Wanted: the laptop shelf of a rolling projector stand, fixed beside the pole at sitting height.

- Laptop: up to 310 x 240 mm, long side pointing away from the pole; its leads leave at the sides
- Pole: 38 mm across; the shelf must clear it by at least 5 mm
- Support: one horizontal steel arm under the shelf's middle line, 20 mm wide, ending 326 mm from the pole's axis
- Held down by M6 fastenings from below at 122, 202 and 282 mm from that axis; nothing may stand up under the laptop
- Load: 10 kg, up to 60 mm off the middle
- The laptop must not slide off to the front or back, and can be held by 40 mm webbing
- Bare arms touch the edges
- Yearly number: 20,000

I make the shelf from 1.5 mm DC01, blanked, pierced and bent in press tools, then powder coated. It measures 350 x 300 mm and is centred on the middle fastening, so its edge passes the pole with 8 mm to spare.

Weld studs on the underside do the fastening, so the sheet has no holes there and the laptop lies flat.

Lips at front and back stand 9.5 mm above the floor, with 297 mm between them. The two ends stay open for leads. Reliefs 2 mm wide end each lip, and the corners are flat with a 25 mm radius. Blanking leaves the sheet's edges sharp and burred, and bare arms touch them. So I have each blank brushed on both faces before it is bent, until its edges are rounded to at least 0.3 mm all round, lips and reliefs included.

With the load 60 mm to the front, 50 mm beyond the arm's edge, the sheet sees 5 N m. Shared over its width that is about 39 MPa.

Three 50 x 5 mm slots at each end take the webbing. Their middles lie 15 mm from the ends, which puts their inner edges 315 mm apart, so the longest laptop, at 310 mm, leaves them open. At 27 mm from the ends their outer edges would be only 301 mm apart, and that laptop would cover them wholly and couldn't be strapped down. The arm partly blocks the middle one near the pole.

CAD program (CadQuery, mm):

```python
"""Side tray. Its origin lies on the underside at the middle fastening, 202 mm from the pole's axis; x runs along the arm, z up.
Its edges are drawn sharp; brushing the blank rounds them to at least 0.3 mm."""

import math

import cadquery as cq

tray_t, tray_bend_r, tray_depth, tray_corner = 1.5, 1.5, 300, 25
lip_h = 11
lip_corner = 3
lip_x = 280
relief_w, relief_l = 2, 6  # at the ends of the lips
side_w = 350
slot_l, slot_w, slot_pitch, slot_inset = 50, 5, 73, 15  # three strap slots along each end, clear of a 310 mm laptop

outer_r = tray_bend_r + tray_t
reach = tray_depth / 2
bend_y = reach - outer_r
c45 = math.sqrt(0.5)

sheet = (
    cq.Workplane("XY")
    .rect(side_w, tray_depth)
    .extrude(tray_t)
    .edges("|Z")
    .fillet(tray_corner)
    .faces(">Z")
    .workplane()
    .rarray(side_w - 2 * slot_inset, slot_pitch, 2, 3)
    .slot2D(slot_l, slot_w, 90)
    .cutThruAll()
    .pushPoints([(0, reach), (0, -reach)])
    .rect(lip_x, 2 * outer_r)
    .cutThruAll()
    .rarray(lip_x + relief_w, tray_depth, 2, 2)
    .slot2D(2 * relief_l, relief_w, 90)
    .cutThruAll()
)

lip = (
    cq.Workplane("YZ")
    .moveTo(bend_y, 0)
    .threePointArc((bend_y + outer_r * c45, outer_r - outer_r * c45), (reach, outer_r))
    .lineTo(reach, lip_h)
    .lineTo(reach - tray_t, lip_h)
    .lineTo(reach - tray_t, outer_r)
    .threePointArc(
        (bend_y + tray_bend_r * c45, outer_r - tray_bend_r * c45), (bend_y, tray_t)
    )
    .close()
    .extrude(lip_x / 2, both=True)
    .edges("|Y")
    .edges(">Z")
    .fillet(lip_corner)
)

result = sheet.union(lip).union(lip.mirror("XZ"))
```
